Users of a small underwater robot adjust its weight by adding or removing plates low in the dry hull, in steps of no more than 20 g. The plates stack along the hull on two M3 studs, which stand 12 mm to each side of the centreline and 28 mm below the hull's axis. The hull's bore is 78 mm, and a tray floor lies 22.3 mm below the axis. The stack may be 30 mm long and should reach about 140 g. Six go with each robot, which makes 600 a year, and pupils handle them with wet fingers.

A step under 20 g and about 140 g in 30 mm suggest ten plates of 14 g, each 3 mm thick. Stainless sheet is dense enough for that and doesn't rust in wet hands. The shape is flat, so it is laser-cut and then tumbled to take off the sharp edges.

The outline follows the hull, which puts the weight as low as it will go and helps the robot stay upright. Its 37.5 mm radius leaves 1.5 mm to the bore, and its straight top edge lies 0.3 mm under the tray. That segment, about 60 mm wide and 15 mm high, has some 600 mm² after the holes: 600 × 3 × 0.008 = 14 g.

Two 3.4 mm holes slide easily over the studs. The two corners are rounded to 1.5 mm, because they would otherwise be sharp points.

The model, in build123d:

```python
"""Trim plate."""

from build123d import *

CLEAR3 = 3.4
CARRIER_WALL = 2.5
CARRIER_DECK_Z = 2
MASS_R = 37.5
BATTERY = (68, 37, 19)
PAD = (50, 30, 4)
PAD_SQUEEZE = 1.2
BATTERY_Z = CARRIER_DECK_Z - BATTERY[2]
TRAY_FLOOR_Z = BATTERY_Z - PAD[2] + PAD_SQUEEZE
TRIM_PLATE_TOP = TRAY_FLOOR_Z - CARRIER_WALL - 0.3
TRIM_PLATE_T = 3
TRIM_STUDS = [(12, -28), (-12, -28)]

with BuildPart() as plate:
    with BuildSketch() as outline:
        Circle(MASS_R)
        with Locations((0, TRIM_PLATE_TOP - MASS_R)):
            Rectangle(2 * MASS_R, 2 * MASS_R, mode=Mode.INTERSECT)
        fillet([v for v in outline.vertices() if abs(v.X) > 1], 1.5)
        with Locations(*TRIM_STUDS):
            Circle(CLEAR3 / 2, mode=Mode.SUBTRACT)
    extrude(amount=TRIM_PLATE_T)

result = plate.part
```
